Each side of a tracked pool cleaner has a front wheel that takes torque from a pinion and drives the track. Distances "out" are from the machine's centre plane, in mm.

- Axle: fixed stub, 20 diameter at its root 156.7 out, tapering by 0.6 degrees a side; a cap closes it 185.8 out.
- Pinions: 13 teeth, module 2, 20 degrees, profile shift +0.3, 43 from the axle, inside the wheel; teeth from 147 to 158.7 out.
- A fixed disc, radius 62, ends 145 out.
- Track: cogs at 10 pitch, 4.3 high, on a band 3 thick; pitch radius 63.66 on this wheel; cogs 162 to 191.6 out.
- Tooth load 162 N at peak; 29 rpm; 75 N from the track at 179 out.
- Runs wet in sandy, chlorinated water, without grease.
- 120,000 a year.

Gear, sprocket and bearing in one wet part suit acetal, which slides without grease and moulds accurately. Pinions on a 43 mm centre fix the internal ring at 13 + 43 = 56 teeth, and the track's pitch radius fixes 40 grooves.

The ring lies inboard of a 2.5 mm web and the track's rim outboard. Each then opens toward its own mould half, and no slide is needed. At least 3.2 mm of wall stands behind the ring's teeth. On an 11 mm face, 162 N stresses a tooth by only about 25 MPa.

The grooves are 4.7 mm deep, 0.4 mm more than the cogs, so the band rests on the rim. The hub's bore follows the stub's taper with 0.35 mm of play. Even if two pinions and the track all push one way, its 28.5 mm length keeps the mean pressure at (2 x 162 + 75)/(20 x 28.5) = 0.7 MPa. The pinions push 18.75 mm inboard of the hub's middle, though, and the track 7.75 mm outboard of it. In forward travel the track pulls against the pinions, and their moments add up to 324 x 18.75 + 75 x 7.75 = 6656 N mm. With its play the hub then tilts until its two ends bear on opposite sides of the stub, the inner one with (324 - 75)/2 + 6656/28.5 = 358 N at peak. At the bore's 0.03 m/s, the 0.1 MPa m/s or so that plain acetal stands dry allows 3.3 MPa, for which 358/(20 x 3.3) = 5.4 mm of the bore's length must bear. A new hub bears on less, at its inner edge, and wears there first. Water cools it, but sand speeds the wear: a long run under load in sandy water must still show how far the wheel comes to tilt. Four ribs brace rim and hub, with four windows in the web between them.

The part in CadQuery (millimetres):

```python
"""Front wheel. Spoked wheel: a ring gear inboard of the web, the track's rim outboard."""

import math
import cadquery as cq

WALL = 2.5
FINE_DRAFT = 0.6


def slope(angle):
    return math.tan(math.radians(angle))


def polar(radius, angle):
    return radius * math.cos(math.radians(angle)), radius * math.sin(math.radians(angle))


TRACK_PITCH = 10
FRONT_TEETH = 40
TRACK_BAND = 3
COG_HIGH = 4.3
RIM_IN = TRACK_BAND / 2 + COG_HIGH + 3.2  # from a wheel's pitch circle to the inside of its rim
TRACK_OUT = 196
COG_OUT = 191
FRONT_R = FRONT_TEETH * TRACK_PITCH / math.tau
MODULE = 2
RING_TEETH = 56
GEAR_SHIFT = 0.3
GEAR_IN = 147
GEAR_OUT = 158.5
GUARD_R = 62
STUB_D = 20
STUB_ROOT = 156.7
HUB_END = 185.5


def grown(outline, by):
    """A polygon with each side moved outward."""
    corners = [cq.Vector(*p) for p in outline]
    sides = list(zip(corners, corners[1:] + corners[:1]))
    way = math.copysign(1, sum(a.cross(b).z for a, b in sides))
    normals = [(b - a).cross(cq.Vector(0, 0, way)).normalized() for a, b in sides]
    moved = [p + (m + n) * (by / (1 + m.dot(n))) for p, m, n in zip(corners, normals[-1:] + normals, normals)]
    return [(p.x, p.y) for p in moved]


def level(z):
    return cq.Workplane("XY", origin=(0, 0, z))


def post(z0, z1, d, draft):
    """A round on the axis, of diameter d at z0, that narrows toward z1."""
    height = abs(z1 - z0)
    way = cq.Vector(0, 0, math.copysign(1, z1 - z0))
    return cq.Solid.makeCone(d / 2, d / 2 - height * slope(draft), height, cq.Vector(0, 0, z0), way)


def gear(teeth, module, shift, thin, tip, root, z0, z1):
    """Involute teeth of 20 degrees, thinned for backlash, that narrow from z0 to z1 by the draft."""
    pressure = math.radians(20)
    base = module * teeth / 2 * math.cos(pressure)

    def involute(a):
        return math.tan(a) - a

    def section(z):
        less = abs(z - z0) * slope(FINE_DRAFT)
        low, high = root - less, tip - less
        middle = (low + high) / 2

        def at(r, way, k):
            half = (math.pi / 2 + 2 * shift * math.tan(pressure) - (thin + 2.1 * less) / module) / teeth
            half += involute(pressure) - involute(math.acos(base / r))
            return polar(r, 360 * k / teeth + way * math.degrees(half))

        outline = level(z).moveTo(*at(low, -1, 0))
        for k in range(teeth):
            if k:
                outline = outline.lineTo(*at(low, -1, k))
            outline = (
                outline.threePointArc(at(middle, -1, k), at(high, -1, k))
                .lineTo(*at(high, 1, k))
                .threePointArc(at(middle, 1, k), at(low, 1, k))
            )
        return outline.close().val()

    return cq.Solid.makeLoft([section(z0), section(z1)], True)


def sprocket(teeth, z0, z1):
    """A rim with a groove for each cog of the track."""
    tip = teeth * TRACK_PITCH / math.tau - TRACK_BAND / 2
    root = tip - COG_HIGH - 0.4
    outline = []
    for k in range(teeth):
        middle = 360 * (k + 0.5) / teeth
        outline += [polar(r, middle + math.degrees(half / r)) for r, half in ((root, -2), (tip, -1.4), (tip, 1.4), (root, 2))]
    return (
        level(z0)
        .polyline(outline)
        .close()
        .workplane(offset=z1 - z0)
        .polyline(grown(outline, -(z1 - z0) * slope(FINE_DRAFT)))
        .close()
        .loft(ruled=True)
    )


web = GEAR_OUT + 0.5
pitch = MODULE * RING_TEETH / 2

wheel = cq.Workplane(obj=post(web + WALL, GEAR_IN - 0.5, 2 * GUARD_R + 1, FINE_DRAFT))
wheel = wheel.cut(
    cq.Workplane(
        obj=gear(
            RING_TEETH,
            MODULE,
            GEAR_SHIFT,
            -0.4,
            pitch + MODULE * (1.25 + GEAR_SHIFT),
            pitch - MODULE * (0.8 - GEAR_SHIFT),
            GEAR_IN - 1,
            web,
        )
    )
)

# Rim
rim = sprocket(FRONT_TEETH, web + WALL, COG_OUT + 1)
rim = rim.cut(cq.Workplane(obj=post(web + WALL, TRACK_OUT, 2 * (FRONT_R - RIM_IN), -FINE_DRAFT)))
wheel = wheel.union(rim)

# Hub
wheel = wheel.union(level(STUB_ROOT + 0.3).circle(STUB_D / 2 + 3).extrude(web - STUB_ROOT - 0.3))
wheel = wheel.union(cq.Workplane(obj=post(web, HUB_END, STUB_D + 6, FINE_DRAFT)))

# Spokes
spoke_in, spoke_out = 11, FRONT_R - RIM_IN + 1
spoke_long = spoke_out - spoke_in
less = 17 * slope(FINE_DRAFT)
spoke = (
    cq.Workplane("XY", origin=((spoke_in + spoke_out) / 2, 0, web + 1))
    .rect(spoke_long, 2)
    .workplane(offset=17)
    .rect(spoke_long - 2 * less, 2 - 2 * less)
    .loft(ruled=True)
)
for angle in (0, 90, 180, 270):
    wheel = wheel.union(spoke.rotate((0, 0, 0), (0, 0, 1), angle))

# Windows in the web
window = (
    level(web - 1)
    .polyline([(20, -5), (41, -23), (49, 0), (41, 23), (20, 5)])
    .close()
    .extrude(5)
    .edges("|Z")
    .fillet(4)
)
for angle in (45, 135, 225, 315):
    wheel = wheel.cut(window.rotate((0, 0, 0), (0, 0, 1), angle))

# Bore
wheel = wheel.cut(cq.Workplane(obj=post(STUB_ROOT, 190, STUB_D + 0.35, FINE_DRAFT)))

result = wheel
```
